Above a filled paper bag stand the devices that close it, on a shelf with its underside 528 mm above the floor. Positions (x, y) are in mm from the bag's centre. One 40 mm square post, at (0, 228), carries everything. A 5.5 kg label printer covers x 10 to 150 and y 38 to 238, with M5 screws at (25, 53) and (135, 223); its 50 x 52 mm pad comes down at (40, 0). A cutlery chute, 3.4 kg full, stands on x -100 to -54 and y -90 to 90, and packs slide off towards -x. Its pusher has M4 screws at x 34 and 128, y -69 and -43. Two servos hang below on M4 screws at x 158 and 182, y -18 and 18; these drives weigh 1.6 kg together with what they move. 25 a year.

Everything hangs from one post at the rear, so bending there sets the thickness. About the post's front face, the printer gives 54 N x 70 mm, the chute 33 N x 208 mm, the drives about 16 N x 240 mm and the plate itself 33 N x 140 mm: 19 N m in all. If only the post's 40 mm width carried it, a 5 mm plate would see 115 MPa. A 3 mm plate would see about 290 MPa, beyond the yield of 304.

So the shelf is a flat 5 mm plate of 304, laser-cut and welded to the post, with no bends. The pad passes a 56 x 58 mm opening, with 3 mm of room all round. The left edge lies at x = -102, just past the chute, so a pack drops as soon as it is pushed out.

The rear corners are cut away where nothing stands. Holes of 4.5 and 5.5 mm take the drives' and the printer's screws.

The part in OpenSCAD (millimetres):

```openscad
// Closing shelf.

$fn = 96;

SKIN = 1.5;
PLATE = 5;
CLEAR_4 = 4.5;
CLEAR_5 = 5.5;
TUBE = 40;                      // 40 x 40 x 2 frame
CLOSE_Z = 528;
CLOSE_POST_Y = 228;
CLOSER_X = 133;
CLOSER_GAUGE = 36;
TAMP_X = 40;
TAMP_PAD = [50, 52];
PRINTER_BOX = [[10, 150], [38, 238]];
PACK_X = -77;
PACK_ROOM = [44, 176];
PACK_STROKE = 50;
PACK_PUSHER = [4, -56];

function both(size, middle = 0) = [middle - size / 2, middle + size / 2];

function grid(us, vs) = [for (u = us, v = vs) [u, v]];

// Quarter circle about centre, counterclockwise from angle start
function arc(centre, radius, start) =
    let (steps = $fn / 4)
    [for (i = [0 : steps])
        let (a = start + 90 * i / steps)
        centre + radius * [cos(a), sin(a)]];

module circles(d, spots = [[0, 0]]) {
    for (spot = spots)
        translate(spot) circle(d = d);
}

module oblong(wide, high, radius) {
    offset(r = radius)
        square([wide - 2 * radius, high - 2 * radius], center = true);
}

function box_screws(box) = [
    [box[0][0] + 15, box[1][0] + 15],
    [box[0][1] - 15, box[1][1] - 15]
];

function actuator_screws(stroke) = grid(both(26), [30, stroke + 74]);

CLOSER_SCREWS = [25, 49];
PACK_FRONT = both(PACK_ROOM[0] + 2 * SKIN, PACK_X)[0];

function closer_screws() =
    grid([for (x = CLOSER_SCREWS) CLOSER_X + x], both(CLOSER_GAUGE));

function pack_pusher_screws() =
    [for (s = actuator_screws(PACK_STROKE)) PACK_PUSHER + [s[1], s[0]]];

left = PACK_FRONT - SKIN;
right = CLOSER_X + 62;
front = -92;
rear = CLOSE_POST_Y + TUBE / 2;

module outline() {
    polygon(concat(
        arc([left + 3, front + 3], 3, 180),
        arc([right - 6, front + 6], 6, 270),
        [[right, 48], [right - 40, 88]],
        arc([right - 40 - 6, rear - 6], 6, 0),
        [[-TUBE, rear], [left, 98]]
    ));
}

translate([0, 0, CLOSE_Z])
    linear_extrude(PLATE)
        difference() {
            outline();
            translate([TAMP_X, 0])
                oblong(TAMP_PAD[0] + 6, TAMP_PAD[1] + 6, 3);
            circles(CLEAR_4, concat(closer_screws(), pack_pusher_screws()));
            circles(CLEAR_5, box_screws(PRINTER_BOX));
        }
```
